This piece bolts a servo motor to its machine, holds the front bearing and closes the front. We need 60,000 a year.

Measure rearward from the mounting face, on the motor's axis; x runs right and y up, seen from behind:
- Machine: 130 mm square face, 110 mm spigot bore at least 7 mm deep, four 9 mm bolt holes on a 145 mm circle, on the diagonals. The mounting face also carries four M4 threads, 7 mm deep, at (43, 56.5) and its quarter turns.
- Bearing: 62 mm outside, 16 wide, front face at 3. A plate of 82 mm clamps it from behind with three M3 screws at 36 mm radius, 120° apart.
- An optional shaft seal, 46 mm outside, sits ahead of the bearing.
- Motor frame: joint at 18. Its 121.96 mm register reaches 3 forward. Outside it is 128 mm round. At the top, and at each quarter turn, a screw boss from x = -38.5 to -27 and ribs from 27.5 to 38.5 stand out to 64.5 from the axis, and beads at -24.5 and 24.7 to 62. An O-ring, 122 x 1.5, seals the joint. Four M6 socket screws enter from the front at (-33.5, 59.5) and its quarter turns.
- Coil ends start at 19.

The bearing pushes sideways with 950 N and along the axis with 98 N. Coolant splashes the outside.

The M6 heads would foul the machine, so they sit in notches 7 mm deep, which puts a 6 mm head 1 mm below the mounting face. At this volume I die-cast the piece in A380 and turn only the mounting face, the clamping plate's seat and the fits: spigot, bearing seat, seal bore and frame joint.

The flange is 12 mm thick. Inside the spigot the wall drops to a 3.5 mm web, stiffened by six ribs behind and three in front, which carry the bearing's 950 N out to the flange. The seat has 4 mm of wall round it. It is 15.85 mm deep, so the 16 mm ring stands 0.15 mm proud and the plate clamps the ring before it meets the bracket.

The O-ring lies in a rebate 1.2 mm deep, which squeezes its 1.5 mm cord by 20%. Thick places behind the flange are cored out to limit shrinkage pores.

The part in CadQuery (millimetres):

```python
"""Front bracket."""

import math
import cadquery as cq

DRAFT = 1.0
STOCK = 0.5  # left on cast faces that are machined
LEAD_IN = 0.5
PITCH = {2.5: 0.45, 3: 0.5, 4: 0.7, 5: 0.8, 6: 1.0}
CLEAR = {2.5: 2.9, 3: 3.4, 4: 4.5, 6: 6.6}
QUARTERS = (0, 90, 180, 270)
FLANGE, FLANGE_T, FLANGE_R = 130, 12, 20
BOLT_CIRCLE, BOLT_HOLE = 145, 9
SPIGOT_D, SPIGOT_BORE, SPIGOT_H = 110, 100, 6  # 110 h7
JACK_HOLE, JACK_DEPTH = (43, 56.5), 7  # M4
TIE_SCREW = (-33.5, 59.5)
NOTCH_W, NOTCH_DEPTH = 12, 7
HUB_D, HUB_FACE, SEAL_BORE = 66, -5, 46  # the bore is the empty seat of the optional oil seal
WEB_FRONT, WEB_BACK, GUTTER = 2, 5.5, 3  # the front bracket's recessed wall
FACE_RIBS, RIB_KNOB = (60, 180, 300), 7
BODY_R, FLAT = 64, 64.5  # the round body, and the tops of its ribs and bosses
FRAME_FRONT = 18
TIE_BOSS = (-38.5, -27)
RIB_BLOCK = (27.5, 38.5)
SKIRT_CORE, CORNER_CORES = (28.6, 37, 56, 63), (((-43, 54.5), 4.6, 8.5), ((41.3, 52.3), 3, 4.5))  # cored holes in the thick places behind the flange
BEADS, BEAD_TOP = (-24.5, 24.7), 62
REGISTER = 3
ROOM_R = 57.5
SEAL_DEPTH = 1.2
SEAL_WIDTH = 1.9
FRONT_BEARING, FRONT_BEARING_Z = (30, 62, 16), 3  # 6206
BOSS_WALL = 4  # round the bearing seat
RETAINER_D = 82
RETAINER_BORE = 54
RETAINER_SCREW_R = 36
RETAINER_THREAD = 7.5
RETAINER_SCREWS = (0, 120, 240)
STATOR_D = 122
RETAINER_Z = FRONT_BEARING_Z + FRONT_BEARING[2]
RETAINER_SEAT = RETAINER_Z - 0.15  # the outer ring stands proud, so that the retainer clamps even the narrowest bearing


def span(u0, u1, v0, v1, r=0, inset=0):
    """A rectangle by its limits, drawn in by the inset."""
    sketch = (
        cq.Sketch()
        .push([((u0 + u1) / 2, (v0 + v1) / 2)])
        .rect(abs(u1 - u0) - 2 * inset, abs(v1 - v0) - 2 * inset)
        .reset()
    )
    return sketch.vertices().fillet(r - inset).reset() if r else sketch


def level(z, turn=0):
    return cq.Plane(origin=(0, 0, z), xDir=(*swung((1, 0), turn), 0), normal=(0, 0, 1))


def drafted(plane, limits, depth, taper=DRAFT, r=0):
    """A rectangular pad or pocket that narrows away from its plane."""
    inset = abs(depth) * math.tan(math.radians(taper))
    end = span(*limits, r, inset).moved(cq.Location((0, 0, depth)))
    return cq.Workplane(plane).placeSketch(span(*limits, r), end).loft(ruled=True)


def rod(at, way, d, length, taper=0):
    """A round pad or hole; with a taper it narrows from d along the way."""
    at, way = cq.Vector(*at), cq.Vector(*way)
    if taper:
        end = d / 2 - length * math.tan(math.radians(taper))
        return cq.Workplane(obj=cq.Solid.makeCone(d / 2, end, length, at, way))
    return cq.Workplane(obj=cq.Solid.makeCylinder(d / 2, length, at, way))


def turned(points):
    """A section of (radius, z) points revolved about Z."""
    return cq.Workplane("XZ").polyline(points).close().revolve(360, (0, 0, 0), (0, 1, 0))


def tapped(at, way, d, depth):
    """A blind thread, with its tap drill two pitches deeper."""
    return rod(at, way, d, depth).union(rod(at, way, d - PITCH[d], depth + 2 * PITCH[d]))


def swung(point, angle):
    c, s = math.cos(math.radians(angle)), math.sin(math.radians(angle))
    return point[0] * c - point[1] * s, point[0] * s + point[1] * c


def pinwheel(point):
    return [swung(point, a) for a in QUARTERS]


def on_circle(r, angles):
    return [swung((r, 0), a) for a in angles]


def about(centre, w, h):
    return centre[0] - w / 2, centre[0] + w / 2, centre[1] - h / 2, centre[1] + h / 2


UP = (0, 0, 1)
DOWN = (0, 0, -1)
BOLT_HOLES = on_circle(BOLT_CIRCLE / 2, (45, 135, 225, 315))


def cast_front_bracket():
    seat_r, skirt = FRONT_BEARING[1] / 2, FRAME_FRONT + STOCK - FLANGE_T
    room_r, face, spigot_r = STATOR_D / 2 - STOCK, FRAME_FRONT + STOCK, SPIGOT_D / 2 + STOCK
    bracket = drafted(level(FLANGE_T), about((0, 0), FLANGE, FLANGE), -FLANGE_T - STOCK, r=FLANGE_R)
    bracket = bracket.union(rod((0, 0, FLANGE_T), UP, 2 * BODY_R + 0.2, skirt, DRAFT))
    for a in QUARTERS:  # the skirt follows the frame's bosses, ribs and beads
        for x0, x1, top in (*TIE_BOSS, FLAT), (*RIB_BLOCK, FLAT), *[(x - 1, x + 1, BEAD_TOP) for x in BEADS]:
            bracket = bracket.union(drafted(level(FLANGE_T, a), (x0, x1, 45, top), skirt, r=0.6))
        bracket = bracket.cut(drafted(level(face, a), SKIRT_CORE, 3 - FRAME_FRONT, 2.2, 2.5))
        bracket = bracket.cut(rod((*swung(TIE_SCREW, a), face), DOWN, CLEAR[6] - 0.4, face - NOTCH_DEPTH, 2))
        for at, d, depth in CORNER_CORES:
            bracket = bracket.cut(rod((*swung(at, a), FLANGE_T), DOWN, d, depth, 3))
        bracket = bracket.cut(rod((*swung(JACK_HOLE, a), -STOCK), UP, 3.15, JACK_DEPTH + 1.5, 2))
        notch = (TIE_SCREW[0] - NOTCH_W / 2, TIE_SCREW[0] + NOTCH_W / 2, TIE_SCREW[1] - NOTCH_W / 2, FLANGE)
        bracket = bracket.cut(drafted(level(-STOCK, a), notch, NOTCH_DEPTH + STOCK, 2, NOTCH_W / 2 - 0.4))
    bracket = bracket.union(rod((0, 0, FLANGE_T), UP, RETAINER_D, RETAINER_Z + STOCK - FLANGE_T))
    bracket = bracket.union(turned([(0, 0), (spigot_r + 0.1, 0), (spigot_r - 0.1, -SPIGOT_H), (0, -SPIGOT_H)]))
    bracket = bracket.cut(turned([
        (0, -SPIGOT_H), (SPIGOT_BORE / 2, -SPIGOT_H), (SPIGOT_BORE / 2 - 0.4, WEB_FRONT - 1), (SPIGOT_BORE / 2 - 1.4, WEB_FRONT), (HUB_D / 2 + 1.4, WEB_FRONT),
        (HUB_D / 2 + 0.4, WEB_FRONT - 1), (HUB_D / 2, HUB_FACE), (0, HUB_FACE),
    ]))  # the recessed face
    bracket = bracket.cut(turned([
        (0, RETAINER_Z + STOCK), (seat_r + BOSS_WALL, RETAINER_Z + STOCK), (seat_r + BOSS_WALL + 0.4, WEB_BACK + 1), (seat_r + BOSS_WALL + 1.4, WEB_BACK),
        (SPIGOT_BORE / 2, WEB_BACK), (SPIGOT_D / 2, GUTTER), (room_r - 1.1, GUTTER), (room_r - 0.3, GUTTER + 0.8), (room_r, face), (room_r, face + 2), (0, face + 2),
    ]))  # room for the coil ends
    for a in FACE_RIBS:
        bracket = bracket.union(drafted(level(WEB_FRONT + 0.5, a), (HUB_D / 2 - 1, SPIGOT_BORE / 2 + 1, -2, 2), HUB_FACE + 1.5 - WEB_FRONT, 4))
        knob = (*swung((SPIGOT_BORE / 2 - RIB_KNOB / 2 + 1, 0), a), WEB_FRONT + 0.5)
        bracket = bracket.union(rod(knob, DOWN, RIB_KNOB, WEB_FRONT - HUB_FACE - 1.2, 4))
    for a in range(30, 360, 60):  # ribs inside
        bracket = bracket.union(drafted(level(GUTTER - 0.5, a), (seat_r + 2, room_r + 1, -1.6, 1.6), 11.5, 2))
    for x, y in on_circle(RETAINER_SCREW_R, RETAINER_SCREWS):
        bracket = bracket.union(rod((x, y, WEB_BACK - 0.5), UP, 7.6, RETAINER_Z + 1 - WEB_BACK, 1.5))
    bracket = bracket.cut(turned([
        (0, HUB_FACE), (SEAL_BORE / 2 - 0.4, HUB_FACE), (SEAL_BORE / 2 - 0.7, FRONT_BEARING_Z - 2), (RETAINER_BORE / 2 - 0.3, FRONT_BEARING_Z - 2), (RETAINER_BORE / 2, FRONT_BEARING_Z + STOCK),
        (seat_r - 0.8, FRONT_BEARING_Z + STOCK), (seat_r - 0.3, RETAINER_Z + STOCK), (0, RETAINER_Z + STOCK),
    ]))  # cored bore
    for x, y in BOLT_HOLES:
        bracket = bracket.cut(rod((x, y, -STOCK), UP, BOLT_HOLE + 0.5, FLANGE_T + STOCK, 1.15))
    return bracket


FRONT_RECESS = [(STATOR_D / 2 + SEAL_WIDTH, FRAME_FRONT), (STATOR_D / 2 + SEAL_WIDTH, FRAME_FRONT - SEAL_DEPTH), (STATOR_D / 2 + 0.3, FRAME_FRONT - SEAL_DEPTH), (STATOR_D / 2, FRAME_FRONT - SEAL_DEPTH - 0.3),
                (STATOR_D / 2, FRAME_FRONT - REGISTER - 0.3)]

spigot_r, seat_r, above = SPIGOT_D / 2 - 0.01, FRONT_BEARING[1] / 2, RETAINER_Z + 2
bracket = (
    cast_front_bracket()
    # mounting face and spigot
    .cut(turned([(FLANGE, 0), (spigot_r, 0), (spigot_r, LEAD_IN - SPIGOT_H), (spigot_r - 1, -SPIGOT_H - LEAD_IN), (FLANGE, -SPIGOT_H - LEAD_IN)]))
    # joint face, seal rebate and register
    .cut(turned([(FLANGE, FRAME_FRONT), *FRONT_RECESS, (ROOM_R, FRONT_RECESS[-1][1]), (ROOM_R, above), (FLANGE, above)]))
    # seal bore and bearing seat, 62 H7
    .cut(turned([
        (0, HUB_FACE), (SEAL_BORE / 2 + LEAD_IN, HUB_FACE), (SEAL_BORE / 2, HUB_FACE + LEAD_IN), (SEAL_BORE / 2, FRONT_BEARING_Z), (seat_r, FRONT_BEARING_Z), (seat_r, RETAINER_SEAT - LEAD_IN),
        (seat_r + LEAD_IN, RETAINER_SEAT), (RETAINER_D / 2 + 1, RETAINER_SEAT), (RETAINER_D / 2 + 1, above), (0, above),
    ]))
)
for x, y in pinwheel(TIE_SCREW):
    bracket = bracket.cut(rod((x, y, 0), UP, CLEAR[6], FRAME_FRONT))
for x, y in pinwheel(JACK_HOLE):
    bracket = bracket.cut(tapped((x, y, 0), UP, 4, JACK_DEPTH))
for x, y in on_circle(RETAINER_SCREW_R, RETAINER_SCREWS):
    bracket = bracket.cut(tapped((x, y, RETAINER_SEAT), DOWN, 3, RETAINER_THREAD))

result = bracket
```
